Design the soft cover for the ends of a drone's landing skids. Each skid is a round tube of phenolic laminate, 16 mm across with a 1.5 mm wall and 380 mm long, closed at both ends by plugs of the same diameter that stand out 2 mm. At its middle sits a metal fitting 44 mm long with a radius of 10.5 mm about the tube's axis, which shouldn't rest on the ground when the aircraft stands. Half of a 3 g landing, 130 N, can arrive on one end of a skid. The drone lands on concrete, roofs and gravel in dry weather. With two to a skid and two skids, 240 are used a year, and worn ones are replaced by the crew.

Standing height sets the wall. The metal fitting reaches 10.5 mm from the tube's axis, so I take a sleeve of 24 mm outside, 12 mm in radius, which keeps the fitting 1.5 mm off the ground until the foam is squeezed. Standing already squeezes it: a third of the 130 N rests on each skid, so 22 N on each sleeve. A soft foam, 20 kPa at a quarter's squeeze, would give about 1.4 mm, and with the tube's own bend the fitting would touch. That bend is about 1 mm: 22 N at the sleeve's middle, 121.5 mm out from the fitting, on a tube of 1815 mm⁴ and some 7 GPa. So the foam must be a firm closed-cell one, at least 200 kPa at a quarter's squeeze; it gives about 0.3 mm and leaves the fitting some 0.2 mm clear. That is little, so try it with a strip of paper under the fittings of the first aircraft. A hard landing will squeeze it further, and then the fitting may touch. The sleeve softens the touch and saves the tube from scratches; it can't absorb a 3 g landing in 4 mm.

It is plain foam tube with a 16 mm bore, cut to 97 mm. That needs no mould, and a worn piece is cut off and a new one glued on. The sleeve is bonded on with its end flush with the plug's face, so the tube's end, where a tilted landing strikes first, is covered all round.

The model, in CadQuery:

```python
"""Skid foam."""

import cadquery as cq

SKID_D = 16
FOAM_D = 24
FOAM_L = 97

result = (
    cq.Workplane("XY")
    .circle(FOAM_D / 2)
    .circle(SKID_D / 2)
    .extrude(FOAM_L)
)
```
